Behind the first impeller of a side channel blower sits a casing that carries motor and blower on the base; 3,000 a year are needed, for dusty rooms. Rearward from its front joint: the next casing brings a Ø359.96 x 2.7 spigot and eight M6 screws at 188 mm radius, ±25.7, ±77.1, ±128.6 and ±162.9° from the top, which take 5.8 kN; a Ø330 impeller turns from 0.5 to 42.5 mm, its back hollow from the hub to a Ø239.8 bore in the rim, to clear a sealing lip and the heads of the motor's screws; a 62 x 7 seal runs on the Ø40 shaft; the motor's face, at 54 mm, has a Ø72 bore and four M8 threads on Ø148 at 45°. The inlet and a mirrored outlet, for a single-stage model, are Ø55 ports facing the motor at 86 mm, 149 mm radius, ±155°, with two M8 screws 83 mm apart, rising 17.3° outward; the base, 179 mm below the axis, has M8 screws at ±100 mm, 72 and 90 mm back.

Impeller chamber, ports, motor seat and feet must stay in line, so they are one casting in A380, die-cast with 4 mm general walls. Joint, running face and seats are then turned. Both ports face the motor and the 44 fins run along the shaft, so all of them leave the die in its opening direction.

The air channel is 24 mm deep beside the blades. Its 20 mm corners turn the air back to the blade roots. Between the ports a sector of about 26° closes in on the impeller, to 0.3 mm behind it and 0.4 mm round its rim, and peels the air off into the outlet.

The second port is cast into every housing, so the single-stage model needs no die of its own for this piece.

Each joint screw takes 5,800 / 8 = 725 N, in a blind M6 thread 14 mm deep. The cheeks above each foot stand about 14 mm apart, which keeps 13 mm square nuts from turning.

The part in CadQuery (millimetres):

```python
"""Housing. z runs rearward along the shaft from the front joint and x upward, so angles count from the top."""

from math import atan2, cos, degrees, radians, sin, tan
import cadquery as cq

WALL, STOCK, DRAFT, DEEP_DRAFT = 4, 0.6, 2, 0.6
CLEAR = {4: 5, 5: 5.5, 6: 6.6, 8: 9, 10: 11}
PITCH = {4: 0.7, 5: 0.8, 6: 1, 8: 1.25, 10: 1.5}
TAP_DRILL = {4: 3.3, 5: 4.2, 6: 5, 8: 6.8, 10: 8.5}
THREAD = {4: 10, 5: 10, 6: 14, 8: 17, 10: 16}  # depth of blind threads
SHAFT_HEIGHT = 197
REAR_JOINT = 124
SHIELD_SEAT = 178
FIN_END = 205
PAD_FACE = 210
IMPELLER_R, IMPELLER_W, GAP = 165, 42, 0.4
FRONT_GAP, REAR_GAP = 0.5, 0.3  # cold; full pressure and heat take the rotor 0.23 forward
CHANNEL_IN, CHANNEL_OUT, CHANNEL_CORNER = 124, 174, 20
CHANNEL_R = (CHANNEL_IN + CHANNEL_OUT) / 2
HOUSING_DEPTH = 24
ROOM = FRONT_GAP + IMPELLER_W + REAR_GAP
LIP_R = 119.6
LIP_T = 3
LIP_H = 3
WEB_RECESS = 2
PORT_SPREAD = 25
STRIPPER_HALF = 14
TRANSFER_D = 46
STRIPPER_1 = 180
INLET_ANGLE = STRIPPER_1 - PORT_SPREAD
FLANGE_R, FLANGE_T, SPIGOT_R, SPIGOT_H = 186, 6, 180, 3
PILOT_PLAY = 0.01
RIM_PITCH = 360 / 7
RIM_SCREW_R = 188
RIM_BOSS_D = 14
RIM_ANGLES = [side * k * RIM_PITCH for side in (-1, 1) for k in (0.5, 1.5, 2.5, 2.5 + 2 / 3)]  # the lowest two stand aside, 9 over the floor
FINS, FIN_R = 63, 190
COOLER_R = 212
HUB_BOSS_R, SHIELD_SCREW_R = 36, 74
BASE_H = 18
FOOT_Y = 100
FOOT_W = 27
FOOT_T = 7
FOOT_SCREWS_AT = (196, 214)
CHEEK_PITCH = 18
CHEEK_T = 5.6
PORT_D, PORT_SCREWS, PAD_D, EAR_D, PAD_THREAD = 55, 83, 67, 18, 14
INLET_Y = -156
INLET_Z = 91
SEAL_LAND = 40
SEAL_D = 62
SEAL_W = 7
PAD_Y, PAD_Z = -CHANNEL_R * sin(radians(INLET_ANGLE)), SHAFT_HEIGHT + CHANNEL_R * cos(radians(INLET_ANGLE))
PIPE_TILT = degrees(atan2(INLET_Z - PAD_Z, PAD_Y - INLET_Y))


def lean(height, angle=DRAFT):
    return abs(height) * tan(radians(angle))


def around(r, angle, z=0):
    return r * cos(radians(angle)), r * sin(radians(angle)), z


def circle_of(r, count, start=0, z=0):
    return [around(r, start + 360 * k / count, z) for k in range(count)]


def outline(points):
    """A polygon; a third number at a corner is its fillet."""
    corners = [p[:2] for p in points]
    sketch = cq.Sketch().polygon(corners + corners[:1])
    for u, v, radius in (p for p in points if len(p) == 3):
        sketch = sketch.reset().vertices(cq.selectors.NearestToPointSelector((u, v, 0))).fillet(radius)
    return sketch.reset()


def revolved(points):
    return cq.Workplane("XZ").placeSketch(outline(points)).revolve(360, (0, 0, 0), (0, 1, 0))


def ring(r0, r1, z0, z1, flare=0):
    return revolved([(r0, z0), (r1, z0), (r1 + flare, z1), (r0, z1)])


def boss(d, root, tip, angle=DRAFT):
    """A drafted boss or core pin, d across at its tip."""
    return revolved([(0, root), (d / 2 + lean(tip - root, angle), root), (d / 2, tip), (0, tip)])


def prism(sketch, z, height, angle, way=1):
    """A drafted prism that starts at z and narrows upward, or downward with way=-1."""
    plane = cq.Plane((0, 0, z), (1, 0, 0), (0, 0, way))
    return cq.Workplane(plane).placeSketch(sketch).extrude(height, taper=angle)


def oblong(length, width, radius, at=(0, 0)):
    return outline([(at[0] + i * length / 2, at[1] + j * width / 2, radius) for i, j in ((-1, -1), (1, -1), (1, 1), (-1, 1))])


def fin(points, thick, angle):
    """A radial fin with the outline (r, z), thinning toward +z."""
    low, high = min(p[1] for p in points) - 1, max(p[1] for p in points) + 1
    tip = thick / 2 - lean(high - low, angle)
    wedge = (
        cq.Workplane("YZ", origin=(-COOLER_R, 0, 0))
        .polyline([(-thick / 2, low), (thick / 2, low), (tip, high), (-tip, high)])
        .close()
        .extrude(2 * COOLER_R)
    )
    return cq.Workplane("XZ", origin=(0, thick, 0)).placeSketch(outline(points)).extrude(2 * thick).intersect(wedge)


def group(bodies):
    return cq.Workplane("XY").newObject([body.val() for body in bodies])


def at_angles(body, angles):
    return group([body.rotate((0, 0, 0), (0, 0, 1), a) for a in angles])


def on_plane(body, plane):
    return cq.Workplane(obj=body.val().moved(cq.Location(plane)))


def placed(body, places, way=(0, 0, 1)):
    """Copies of a body at the places, with its axis along way."""
    return group([on_plane(body, cq.Plane(p, (1, 0, 0), way)) for p in places])


def tapped(d, places, way, depth=None):
    """Blind threads that start at the places and run along way."""
    depth, r = depth or THREAD[d], TAP_DRILL[d] / 2
    drilled = depth + 2 * PITCH[d]
    hole = revolved([(0, -1), (d / 2, -1), (d / 2, depth), (r, depth), (r, drilled), (0, drilled + lean(r, 20))])
    return placed(hole, places, way)


def cored(d, places, way, depth=None):
    """Core pins for holes that are then drilled and tapped."""
    depth = depth or THREAD[d] + 2 * PITCH[d]
    pin = boss(TAP_DRILL[d] - 0.5 - 2 * lean(depth, 1.2), -1, depth, 1.2)
    return placed(pin, places, way)


def port_screws(plane):
    return [plane.toWorldCoords((side * PORT_SCREWS / 2, 0, 0)).toTuple() for side in (-1, 1)]


def port_neck(plane, length):
    """The tube and the two screw bosses under a port face."""
    neck = (
        boss(PORT_D + 2 * WALL, -length, STOCK, DEEP_DRAFT)
        .union(prism(oblong(PORT_SCREWS, 6, 1), -length, length + STOCK, DEEP_DRAFT))
        .union(placed(boss(EAR_D - 2, -length, STOCK, DEEP_DRAFT), [(side * PORT_SCREWS / 2, 0, 0) for side in (-1, 1)]))
    )
    return on_plane(neck, plane)


def rim_screws(z=0):
    return [around(RIM_SCREW_R, a, z) for a in RIM_ANGLES]


def rim_bosses(height):
    """The bosses of the rim screws, each tied to the channel's wall by a rib."""
    rib = fin([(CHANNEL_R, 1), (RIM_SCREW_R, 1), (RIM_SCREW_R, height - 3), (CHANNEL_R + 3, height - 3)], 3.2, DEEP_DRAFT)
    tied = rib.union(boss(RIM_BOSS_D, -STOCK, height).translate((RIM_SCREW_R, 0, 0)))
    return at_angles(tied, RIM_ANGLES)


def channel(floor, grow=0):
    slope, corner = lean(floor + 10, 1.2), CHANNEL_CORNER + grow
    return revolved([(CHANNEL_IN - grow - 1, -10), (CHANNEL_OUT + grow, -10),
                     (CHANNEL_OUT + grow - slope, floor + grow, corner), (CHANNEL_IN - grow - 1 + slope, floor + grow, corner)])


def stripper(floor, angle, inset=0):
    """The sector between outlet and inlet, in which the walls close in on the blades."""
    sector = [(r, side * (lean(r, STRIPPER_HALF) - inset)) for r, side in ((90, -1), (200, -1), (200, 1), (90, 1))]
    return prism(outline(sector), floor + 10, floor + 22, 4, way=-1).rotate((0, 0, 0), (0, 0, 1), angle)


def air_room(run, depth, angle):
    """The side channel and the room of the impeller, as cast."""
    web, land, tip = run + WEB_RECESS, run - STOCK, IMPELLER_R + GAP
    return (
        channel(run + depth)
        .cut(stripper(run + depth, angle))
        .union(revolved([(0, -10), (tip - 0.1, -10), (tip - 0.1 - lean(land + 10, 1), land), (LIP_R - 1, land), (LIP_R - 2, web), (0, web)]))
    )


def casing_body(run, depth, angle, back):
    """Channel wall, web and flange, still solid, and cored out behind the stripper."""
    web, shroud = run + WEB_RECESS + WALL, IMPELLER_R + GAP + WALL
    return (
        channel(back - WALL, WALL)
        .cut(ring(0, COOLER_R, -20, -STOCK))
        .cut(stripper(run + depth, angle, WALL))
        .union(revolved([(0, -STOCK), (FLANGE_R, -STOCK), (FLANGE_R - 0.4, FLANGE_T - 0.5), (shroud, FLANGE_T), (shroud - 1, web), (0, web)]))
    )


def sealing_lip(run):
    root, tip, inside = run + WEB_RECESS + 1, run - LIP_H, LIP_R - LIP_T
    return revolved([(inside - 0.3, root), (LIP_R + 0.7, root), (LIP_R + 0.4, tip), (inside, tip)])


HOUSING_FACE = [(LIP_R, COOLER_R + 12, -5, 0), (CHANNEL_OUT - 1, SPIGOT_R, -5, SPIGOT_H), (CHANNEL_OUT - 1, SPIGOT_R + 0.5, 0, 1, -0.5),
                (LIP_R, IMPELLER_R + GAP, -5, ROOM)]
SEAT_Z, HOUSING_SEAL = SHIELD_SEAT - REAR_JOINT, ROOM + WEB_RECESS + SEAL_W + 3
HOUSING_CUTS = HOUSING_FACE + [(0, SEAL_D / 2, ROOM, HOUSING_SEAL), (0, SEAL_D / 2 + 1.5, ROOM, ROOM + WEB_RECESS + 1, -1.5),
                               (HUB_BOSS_R - PILOT_PLAY, SHIELD_SCREW_R + 12, SEAT_Z, SEAT_Z + 10)]
PADS = [cq.Plane(around(CHANNEL_R, side * INLET_ANGLE, PAD_FACE - REAR_JOINT), around(1, side * (90 - PIPE_TILT)), (0, 0, 1)) for side in (1, -1)]
SOLE = BASE_H - SHAFT_HEIGHT
SOLE_HOLES = [(side * FOOT_Y, x - REAR_JOINT) for side in (-1, 1) for x in FOOT_SCREWS_AT]


def shield_screws(z=0):
    return circle_of(SHIELD_SCREW_R, 4, 45, z)


def housing_casting():
    top, heel = FIN_END - REAR_JOINT, FOOT_SCREWS_AT[1] + 9 - REAR_JOINT
    # hollow pad on top
    crown = prism(oblong(40, 20, 3, (FIN_R - 20, 0)), -STOCK, top - 2, DEEP_DRAFT).cut(
        prism(oblong(33, 13, 2, (FIN_R - 20, 0)), top, top, DEEP_DRAFT, way=-1)
    )
    # a sole on two cheeks, which keep the square nuts from turning
    cheek = fin([(SOLE + 3, -STOCK), (SOLE + 46, -STOCK), (SOLE + 46, 58), (SOLE + 11, heel - 1), (SOLE + 3, heel - 1)], CHEEK_T, DEEP_DRAFT)
    foot = prism(oblong(FOOT_T + 1.4, FOOT_W, 1.5, (SOLE + FOOT_T / 2 - 0.7, FOOT_Y)), -STOCK, heel, DEEP_DRAFT).union(
        placed(cheek, [(0, FOOT_Y + side * CHEEK_PITCH / 2, 0) for side in (-1, 1)])
    )
    blade = fin([(CHANNEL_R, -STOCK), (FIN_R, -STOCK), (FIN_R - 1.5, top, 10), (CHANNEL_IN + 6, top, 8), (CHANNEL_IN - 14, ROOM + 3)], 4.8, DEEP_DRAFT)
    hub_rib = fin([(HUB_BOSS_R - 2, ROOM), (CHANNEL_IN, ROOM), (CHANNEL_IN, SEAT_Z - 0.5), (HUB_BOSS_R - 2, SEAT_Z - 0.5)], 5, 3)
    housing = (
        casing_body(ROOM, HOUSING_DEPTH, STRIPPER_1, ROOM + HOUSING_DEPTH + WALL)
        .union(at_angles(blade, [side * (k + 0.5) * 360 / FINS for side in (-1, 1) for k in range(1, 23)]))
        .union(crown)
        .union(boss(2 * HUB_BOSS_R + 0.8, ROOM, SEAT_Z + WALL))
        .union(at_angles(hub_rib, [15 + 30 * k for k in range(12)]))
        .union(placed(boss(EAR_D, ROOM, SEAT_Z + STOCK), shield_screws()))
        .cut(placed(boss(CLEAR[8], SEAT_Z + 1, ROOM), shield_screws()))
        .union(rim_bosses(20))
        .union(group([port_neck(pad, top) for pad in PADS]))
        .union(group([foot, foot.mirror("XZ")]))
        .cut(air_room(ROOM, HOUSING_DEPTH, STRIPPER_1))
        .union(sealing_lip(ROOM))
    )
    for pad in PADS:
        x, y, _ = port_screws(pad)[0]
        housing = (
            housing.cut(on_plane(boss(TRANSFER_D + 1, 1, -38, 6), pad))
            .cut(cored(8, port_screws(pad), (0, 0, -1), PAD_THREAD + 2))
            .cut(boss(7, ROOM - 1, ROOM + 22).translate((x, y, 0)))
        )
    return (
        housing.cut(boss(SEAL_D - 1.6, ROOM, HOUSING_SEAL - STOCK))
        .cut(boss(SEAL_LAND + 4, ROOM, SEAT_Z + WALL))
        .cut(cored(6, rim_screws(), (0, 0, 1)))
    )


housing = housing_casting().cut(group([ring(*cut) for cut in HOUSING_CUTS]))
for pad in PADS:
    housing = (
        housing.cut(cq.Workplane(pad).circle(PAD_D / 2 + 1).extrude(2))
        .cut(cq.Workplane(pad).slot2D(PORT_SCREWS + EAR_D + 2, EAR_D + 2).extrude(2))
        .cut(tapped(8, port_screws(pad), (0, 0, -1), PAD_THREAD))
    )
sole_cuts = placed(
    cq.Workplane("XY").box(10, 40, 110, centered=(True, True, False)),
    [(SOLE - 5, side * FOOT_Y, -1) for side in (-1, 1)],
)
sole_holes = (
    cq.Workplane("YZ", origin=(SOLE - FOOT_T, 0, 0))
    .pushPoints(SOLE_HOLES)
    .circle(CLEAR[8] / 2)
    .extrude(2 * FOOT_T)
)
housing = housing.cut(sole_cuts).cut(sole_holes).cut(tapped(6, rim_screws(), (0, 0, 1)))

result = housing
```
